We need a plain bearing for the idle side of a servo joint. It is fixed in an aluminium disc with a 5.5 mm bore, 3.95 mm long and with 0.75 mm of wall, and turns with it on a fixed pivot.

The pivot is anodised aluminium, 4.4 mm across. Along it there are 4.2 mm between a 6.5 mm shoulder and the 6 mm head of the retaining screw. Neither may touch the disc.

The load is 9 N across the axis at worst, with slight thrust either way, at up to 111 rpm and often to and fro. It is greased once, at assembly. The opposite end of the joint is held by ball bearings, so a little play helps the two ends to line up. 3,000 a year.

Aluminium on aluminium would gall, so the sleeve is phosphor bronze. At 9 / (4.4 x 4.05) = 0.5 MPa it is lightly loaded.

The bore is 4.5 mm, 0.1 over the pivot. That lets the joint line up with the ball bearings opposite, and still leaves play when the press closes the bore slightly.

Outside it is 5.53 mm, 0.03 over the disc's bore. It needs no other fixing, but the thin hub is strained hard: the press bears on it with about 50 MPa and stretches it with 210 MPa, together 240 MPa, and its 6061-T6 yields at about 276 MPa. So 0.03 is the most the press may be. The sleeve must be turned to 5.53 h6 and the disc bored to 5.5 H7, which leaves at least 0.01 of press and still grips with about 100 N. A 0.2 mm chamfer at one end starts it.

Length does the rest: 4.05 mm stands 0.05 proud of the disc at both ends, so bronze meets the shoulder and the screw head, and 0.15 mm of float remains. Outside and bore are turned in one holding, which keeps them concentric.

CAD program (OpenSCAD, mm):

```openscad
// Rear disc bush. Runs on the pivot, and stands proud of the disc to take the thrust at both ends

$fn = 96;

lead_in = 0.2;
disc_h = 3.95;
bush_seat_d = 5.5;
bush_bore = 4.5;
bush_press = 0.03;
bush_proud = 0.05;
bush_d = bush_seat_d + bush_press;
bush_l = disc_h + 2 * bush_proud;
eps = 0.01;

module bush() {
    difference() {
        union() {
            cylinder(d = bush_d, h = bush_l - lead_in);
            translate([0, 0, bush_l - lead_in])
                cylinder(r1 = bush_d / 2, r2 = bush_d / 2 - lead_in, h = lead_in);
        }
        translate([0, 0, -eps])
            cylinder(d = bush_bore, h = bush_l + 2 * eps);
    }
}

bush();
```
